Both ends of the cleaning robot's brush run in a self-aligning bearing, 15 × 35 × 14 mm. We need the piece that holds it in the end plate; the same piece must fit both ends, 600 a year.

Datum is the end plate's inner face, with inboard toward the brush. The plate is 5 mm thick, with a 44.2 mm hole and three M4 threads on a 55 mm circle. The bearing's outer ring starts 6 mm inboard and runs outward. A 20 mm shaft comes up to it from the brush. The brush's core, 42 mm thick, ends 14 mm inboard. At the driven end the pins of the chain pass 14.25 mm outboard. The bearing goes in from outside and is kept by a DIN 472 circlip, 35 × 1.5.

Radial load: 275 N if the robot is set down on its brush, plus up to 350 N of chain pull at one end. Spray and dirt are constant.

A round part with a precise bore is a lathe job: 6061, two chuckings, anodised against the wet.

A 66 mm flange, 9 mm thick, lies against the plate's inner face and takes three M4 × 14 screws, which leaves 5 mm to fill the plate's threads. It ends 5 mm short of the brush core. The 44 mm body centres in the plate's hole and stands 8 mm out beyond it, 1.25 mm short of the chain.

The 35 mm seat is bored from the outer end, with a lead-in chamfer. It stops at a 3 mm thick shoulder with a 29 mm bore, which holds the outer ring and clears the 20 mm shaft by 4.5 mm all round. The circlip groove starts 14 mm from the shoulder and leaves 3.5 mm of metal outside it.

The wall round the seat is 4.5 mm. 625 N on 35 × 14 mm is 1.3 MPa, so stiffness and machining set it, not strength.

The part in CadQuery (millimetres):

```python
"""Bearing housing. z = 0 is the flange's inboard face, 9 mm inboard of the end plate's inner face; z runs outward."""

import math
import cadquery as cq

CLEAR = {3: 3.4, 4: 4.5, 5: 5.5, 6: 6.6, 8: 9}  # clearance holes
BEARINGS = {"6000": (10, 26, 8), "6003": (17, 35, 10), "6004": (20, 42, 12), "2202": (15, 35, 14)}
BORE_CLIPS = {35: (37, 1.5, 3.4, 5.4), 42: (44.5, 1.75, 4.1, 5.9)}  # DIN 472
BEAM_X = 592
CUP_D, CUP_FLANGE, CUP_PCD, CUP_BORE = 44, 66, 55, 29
CUP_X0, CUP_SEAT, CUP_X1 = BEAM_X - 9, BEAM_X - 6, BEAM_X + 13
CUP_CLIP = CUP_SEAT + BEARINGS["2202"][2]


def polar(r, degrees):
    return r * math.cos(math.radians(degrees)), r * math.sin(math.radians(degrees))


def half_section(points):
    """(radius, z) points, to be revolved about z."""
    return cq.Workplane("XZ").polyline(points).close()


CUP_HOLES = [polar(CUP_PCD / 2, 120 * k) for k in range(3)]


def cup_bore():
    seat, length = BEARINGS["2202"][1] / 2, CUP_X1 - CUP_X0
    return [(seat + 0.5, length), (seat, length - 0.5), (seat, CUP_SEAT - CUP_X0), (CUP_BORE / 2, CUP_SEAT - CUP_X0), (CUP_BORE / 2, 0)]


def make_bearing_housing():
    flange, length, clip = BEAM_X - CUP_X0, CUP_X1 - CUP_X0, CUP_CLIP - CUP_X0
    housing = half_section(
        cup_bore() + [(CUP_FLANGE / 2, 0), (CUP_FLANGE / 2, flange), (CUP_D / 2, flange), (CUP_D / 2, length - 1), (CUP_D / 2 - 1, length)]
    ).revolve(360, (0, 0), (0, 1))
    clip_groove = cq.Workplane("XY").workplane(offset=clip).circle(BORE_CLIPS[35][0] / 2).extrude(1.6)
    screw_holes = cq.Workplane("XY").pushPoints(CUP_HOLES).circle(CLEAR[4] / 2).extrude(flange)
    return housing.cut(clip_groove).cut(screw_holes)


result = make_bearing_housing()
```
